- Job: two of these, facing each other, guide the upper end of a sliding tube inside a larger one and stop it from being pulled out.
- Inner tube: 16.2 mm across, 1 mm wall, with a groove about 5.6 mm wide along one side. A 3 mm hole 6 mm from its end, a quarter turn either way from the groove, is there for each piece.
- Outer tube: 18 mm bore, with a rib along it that runs in the groove. At its lower end a lip 3 mm long narrows the opening to 0.15 mm round the inner tube. About 11 mm above the lip, opposite the groove, a rubber pad 7.5 mm across comes through the wall to lock the inner tube.
- Motion: up to 231 mm, by hand, dry, with some grit.
- Loads: 13.6 N·m of bending at full length, and a 45 N pull against the lip.
- The pieces go on by hand before the tubes are nested.
- Quantity: 480,000 a year, eight to a tripod: six in the legs, and two on the centre column, which is the other way up, with the lip at the top and the pad in line with the groove.

Each piece is half a bush in acetal, which slides dry on anodised aluminium. The gap between the tubes is 0.9 mm. A thickness of 0.75 mm leaves 0.15 mm to slide and laps the lip by 0.6 mm, so the lip makes the end stop.

Length settles the side force. At full length the bush and the lip together span 40 + 3 mm, so 13.6 N·m puts about 13,600 / 43 = 320 N on the bush's upper end. Bending across the pegs presses on both halves, but bending in line with them puts the whole 320 N on one.

A peg of 2.9 mm reaches through the tube's 1 mm wall and takes the pull: 22.5 N on 6.6 mm² is 3.4 MPa. Once the tubes are nested, the outer one keeps the peg in its hole, so no glue is needed.

The piece covers only 5.8 mm to each side of its peg. That keeps it off the groove and clear of the pad, and it draws from the mould straight along the peg.

The model, in OpenSCAD:

```openscad
// Shim A.

$fn = 96;

TUBE_R = [10, 8.1, 6.2, 4.3];  // outside radii of the nested tubes, outermost first
TUBE_WALL = 1;
SHIM_L = 40;
SHIM_T = 0.75;
SHIM_EDGE = 2.3;
PEG_AT = 6;
PEG_D = 3;

// Half bush pegged to an inner tube's end: it guides the tube and stops at the outer tube's lip.
//
// Its origin is on the tube's axis, level with the peg; the tube's end is at z = 6.
module make_shim(k) {
    r = TUBE_R[k + 1];

    module bush() {
        difference() {
            circle(r + SHIM_T);
            circle(r);
        }
    }

    module sector() {
        translate([0, r])
            square([2 * (r - SHIM_EDGE), 2 * r], center = true);
    }

    module peg() {
        translate([0, r + 0.2, 0])
            rotate([90, 0, 0])
                cylinder(h = 0.2 + TUBE_WALL, d = PEG_D - 0.1);
    }

    union() {
        translate([0, 0, PEG_AT - SHIM_L])
            linear_extrude(SHIM_L)
                intersection() {
                    bush();
                    sector();
                }
        peg();
    }
}

make_shim(0);
```
